- Small stud fixed for good in a swing arm. One end holds the suspension spring; the other stops the arm's travel.
- Depths are in mm from the arm's inner face.
- Arm: aluminium, 2 thick, with a 3.4 hole.
- Outward side: the eye of a 0.6 wire spring pulls sideways at depth 3.45, with up to 9.6 N, and must not slip off.
- Inward side: a fixed plate lies 0.5 to 2.5 away. Its curved slot is 5.6 wide, on a 14.5 radius round the arm's pivot, and the centres of its round ends are 23.6° apart.
- The arm must swing 26° between stops.
- Stop force: 26 N, if the whole robot rests on one wheel.
- Yearly need: 16,000.

The stop angles settle the head. The arm must swing 2.4° more than the slot's end centres span, or 0.3 mm at each end on a 14.5 mm radius. The head is therefore 0.6 mm smaller than the slot: 5 mm. It is 2.5 mm long, which crosses the gap and reaches the plate's far face.

C10C steel is soft enough to be headed from wire and then riveted. A hollow punch passes over the 2.2 mm tip, swells the shank to fill the 3.4 mm hole and raises a collar 4.2 mm across and 0.4 mm high on the arm's outer face.

Heading cannot form an undercut, so the spring's neck is cut on a lathe: 1.4 mm across and 0.9 mm wide, for 0.6 mm wire. The spring's pull acts 0.45 mm from the neck's root, and 9.6 × 0.45 / 0.27 gives 16 MPa. Zinc plating keeps off rust.

The model, in CadQuery:

```python
"""Spring stud. As riveted: a hollow punch, which passes over the tip, swells the shank in the arm and spreads its end into a collar."""

import cadquery as cq

T = 2  # all plates, arms and discs
EDGE = 0.3  # chamfer of turned ends and shoulders
PLATE_OUT = 79
PLATE_IN = PLATE_OUT - T
THRUST_T = 0.5
ARM_IN = PLATE_OUT + THRUST_T
STUD_HEAD_D = 5
STUD_HEAD = ARM_IN - PLATE_IN
STUD_HOLE, STUD_RIVET_D, STUD_RIVET = 3.4, 4.2, 0.4  # its shank after riveting, and the collar that this raises
STUD_TIP_D, STUD_NECK_D, STUD_NECK_AT, STUD_NECK, STUD_L = 2.2, 1.4, 3, 0.9, 4.4  # a neck holds the spring's eye

# Its head bears on z = 0, the arm's inner face.
stud = (
    cq.Workplane("XY")
    .circle(STUD_HEAD_D / 2)
    .extrude(-STUD_HEAD)
    .faces("<Z")
    .edges()
    .chamfer(EDGE)
)
stud = (
    stud.faces(">Z").workplane().circle(STUD_HOLE / 2).extrude(T)
    .faces(">Z").workplane().circle(STUD_RIVET_D / 2).extrude(STUD_RIVET)
    .faces(">Z").workplane().circle(STUD_TIP_D / 2).extrude(STUD_NECK_AT - T - STUD_RIVET)
    .faces(">Z").workplane().circle(STUD_NECK_D / 2).extrude(STUD_NECK)
    .faces(">Z").workplane().circle(STUD_TIP_D / 2).extrude(STUD_L - STUD_NECK_AT - STUD_NECK)
)

result = stud
```
